A lift-off panel on the front of a cleaning machine is held shut at its top by one quarter-turn lock, and the lock's tongue needs something fixed to catch behind, across the 730 mm between two posts 40 mm deep. Taking heights from the lock's axis and depths from the frame's front, the tongue is 18 mm wide, reaches up to 38 mm and has its front face at a depth of 24.5 mm; the panel's folded top edge lies at 44 mm and ends at a depth of 21 mm. Above it a fascia, whose inner face is at a depth of 2.2 mm, has a lower fold from 46 to 47.2 mm high, which ends at a depth of 19 mm. Somebody may pull at the locked panel with 80 N; solvent may drip here, and the yearly need is 20.

The bar has to fill the gap between the panel's edge and the tongue, and stay straight over 730 mm.

Its upright web is 3 mm thick and lies at depths of 21 to 24 mm. The panel's edge rests on its front, and the tongue turns behind it with 0.5 mm of play. The web starts 26 mm above the lock's axis, so the tongue overlaps it by 12 mm.

A flat strip of 30 x 3 mm would be too limp. Even with both ends welded, 80 N in the middle would bend it by 80 x 730³ / (192 x 200,000 x 68) = 12 mm, and the panel would gape. So the upper edge is folded forward into an angle 18 mm deep, which brings this under 1 mm. The folded leg lies in the empty room inside the fascia, 5.8 mm above its lower fold.

It is laser cut from 304 sheet, folded once and welded between the posts. A single plain fold needs no tool of its own.

The model, in FreeCAD:

```python
"""Middle lock bar. x runs along it, y points up and z to the front.

The origin lies 41 mm above the lock's axis, at a depth of 21 mm.
"""

import math

import FreeCAD as App
import Part
from FreeCAD import Vector

WIDTH = 1800
POST_W = 50
POST_X = (POST_W / 2, 495, 1275, WIDTH - POST_W / 2)
BAY_W = [b - a - POST_W for a, b in zip(POST_X, POST_X[1:])]
LOCK_BAR_H = 30
LOCK_BAR_D = 18
LOCK_BAR_T = 3

bay = 1

t, top = LOCK_BAR_T, LOCK_BAR_H / 2
x0 = -BAY_W[bay] / 2
lip = LOCK_BAR_D - t

# Sheet folded square. The inside radius is t.
centre = Vector(x0, top - 2 * t, t)
diagonal = Vector(0, math.sqrt(0.5), -math.sqrt(0.5))

flat = Part.makePolygon([
    Vector(x0, top - 2 * t, 0),
    Vector(x0, -top, 0),
    Vector(x0, -top, -t),
    Vector(x0, top - 2 * t, -t),
])
outside = Part.Arc(
    Vector(x0, top - 2 * t, -t),
    centre + diagonal * (2 * t),
    Vector(x0, top, t),
).toShape()
upright = Part.makePolygon([
    Vector(x0, top, t),
    Vector(x0, top, lip),
    Vector(x0, top - t, lip),
    Vector(x0, top - t, t),
])
inside = Part.Arc(
    Vector(x0, top - t, t),
    centre + diagonal * t,
    Vector(x0, top - 2 * t, 0),
).toShape()

section = Part.Face(Part.Wire(flat.Edges + [outside] + upright.Edges + [inside]))
bar = section.extrude(Vector(BAY_W[bay], 0, 0))

result = bar
Part.show(result)
```
